Where a leg strap is riveted to its cuff, the rivets alone would tear out of the webbing. We want a piece that spreads their grip.

The strap is 50 mm wide and 2 mm thick, and overlaps a 3 mm aluminium cuff by 34 mm. Two 4 mm rivets go through strap and cuff, side by side across the strap, 26 mm apart and 11 mm from the cuff's end. The joint drive's peak of 91 N m acts 190 mm from the cuff: 480 N, shared by the strap's two runs, so take 250 N at this end.

The piece lies outside, where trousers and hands rub on it, and is wiped with disinfectant several times a day. It should look black. Annual need: 240.

The strap should be held by squeeze over its whole width, not by two holes. I lay a flat plate over it, so that cuff and plate pinch the webbing between them.

The plate is 50 mm long, the strap's full width, and 18 mm wide. That stays inside the overlap, with about 2 mm left to the cuff's end. At 2 mm thick it is stiff enough to press on the webbing 12 mm beyond each rivet. The holes are 4.1 mm, 26 mm apart.

Stainless 304 stands the disinfectant even where the black coating wears through. The outline is laser-cut with 5 mm corners. Tumbling then takes off every sharp edge, since an edge under tension would saw through the strap and one outside would catch clothing.

The part in FreeCAD (millimetres):

```python
"""Cuff clamp."""

import FreeCAD as App
import Part
from FreeCAD import Vector

SIDES = (-1, 1)
CLAMP_T = 2
CUFF_STRAP_W = 50
RIVET_D = 4
RIVET_PITCH = 26
CUFF_CLAMP_W = 18
Z = Vector(0, 0, 1)


def pegs(points, way, d, length):
    return [Part.makeCylinder(d / 2, length, p, way) for p in points]


def holes(shape, points, way, d, depth):
    return shape.cut(pegs(points, way, d, depth))


part = Part.makeBox(CUFF_STRAP_W, CUFF_CLAMP_W, CLAMP_T,
                    Vector(-CUFF_STRAP_W / 2, -CUFF_CLAMP_W / 2, 0))
corners = [e for e in part.Edges if abs(e.tangentAt(e.FirstParameter).z) > 0.99]
part = part.makeFillet(5, corners)
part = holes(part, [Vector(s * RIVET_PITCH / 2, 0, 0) for s in SIDES], Z, RIVET_D + 0.1, CLAMP_T)

result = part
Part.show(result)
```
